This block carries a drone's 38.1 mm arm tube on a flat frame plate and forms half of a clamp, with a facing block on a second plate 59 mm away. From the plate's face at the block's middle, the tube's axis lies 24.6 mm up and rises 7 degrees along the arm. Across the arm the plate has 4.5 mm clamp-bolt holes at ±23.5 mm and 3.4 mm locating holes at +15 and -13 mm; in half of the places an M4 screw also comes through the centre to enter a hole in the tube. Thrust presses the tube against the block with up to 740 N, outdoors and in damp air, and 1,600 blocks are needed yearly.

The saddle must hold a 7 degree slope exactly, so the block is milled from aluminium flat bar in two set-ups. It is 56 mm wide and 10 mm thick. The pressure on the tube is 740 / (38 × 10), about 2 MPa.

The bore is 0.075 mm over the tube. The block stops 0.75 mm below the tube's axis, which leaves a gap for the bolts to close. At least 4.7 mm of metal stays between the saddle and the block's foot, but only about 1 mm over the end of the pin's hole; across a 3 mm hole, 2 MPa hardly loads it.

Turned round, the block would tilt the arm the wrong way. An M3 screw at +15 mm and a 3 mm pin at -13 mm prevent that, since their unequal distances fit the plate one way only. The M4 thread goes through the middle of every block, so one part serves places with and without the key screw.

The model, in CadQuery:

```python
"""Short seat."""

import math
import cadquery as cq

SIDES = (-1, 1)
G14 = 13.157  # pipe thread G1/4
PITCH = {3: 0.5, 4: 0.7, G14: 1.337, 16: 1.5}
CORE = {3: 2.5, 4: 3.3, G14: 11.8}
CLEAR = {3: 3.4, 4: 4.5, 5: 5.3}
FIT = 0.075  # a clamp's bore over its tube
STOREY = 59  # between the plates
SEAT_SPAN = 80
SEAT_W, SEAT_T, SEAT_GAP, SEAT_BOLT = 56, 10, 1.5, 23.5
SEAT_SCREW, SEAT_THREAD = 15, 7  # a screw holds each seat on its plate
SEAT_PIN = -13
SEAT_PIN_D = 3
SEAT_PIN_DEPTH = 8
ARM_D, DIHEDRAL = 38.1, 7
SLOPE = math.tan(math.radians(DIHEDRAL))
SEAT_LOW = STOREY / 2 - SEAT_SPAN / 2 * SLOPE  # from a plate to the bore's axis


def drilled(d, depth):
    """What a 118 degree drill takes out, downward from z = 0."""
    return (
        cq.Workplane("XZ")
        .polyline([(0, 0), (0, -depth - 0.3 * d), (d / 2, -depth), (d / 2, 0)])
        .close()
        .revolve(360, (0, 0), (0, 1))
    )


def tapped(d, depth):
    """A blind tapped hole, drilled three pitches deeper than its thread."""
    return (
        cq.Workplane("XY")
        .circle(d / 2)
        .extrude(-depth)
        .union(drilled(CORE[d], depth + 3 * PITCH[d]))
    )


def seat(height):
    """Half of an arm clamp; it stands on z = 0 and its saddle rises along x."""
    saddle = (
        cq.Workplane(cq.Plane(origin=(0, 0, height), xDir=(0, 1, 0), normal=(1, 0, SLOPE)))
        .circle((ARM_D + FIT) / 2)
        .extrude(3 * SEAT_T / 2, both=True)
    )
    screw = tapped(3, SEAT_THREAD).rotate((0, 0, 0), (1, 0, 0), 180)
    pin = drilled(SEAT_PIN_D, SEAT_PIN_DEPTH).rotate((0, 0, 0), (1, 0, 0), 180)
    return (
        cq.Workplane("XY")
        .box(SEAT_T, SEAT_W, height - SEAT_GAP / 2, centered=(True, True, False))
        .cut(saddle)
        .pushPoints([(0, j * SEAT_BOLT) for j in SIDES])
        .circle(CLEAR[4] / 2)
        .cutBlind(height)
        .cut(screw.translate((0, SEAT_SCREW, 0)))
        .cut(pin.translate((0, SEAT_PIN, 0)))
    )


half = seat(SEAT_LOW)
half = half.cut(cq.Workplane("XY").circle(2).extrude(SEAT_LOW))  # M4; in half of the places a screw keys the arm

result = half
```
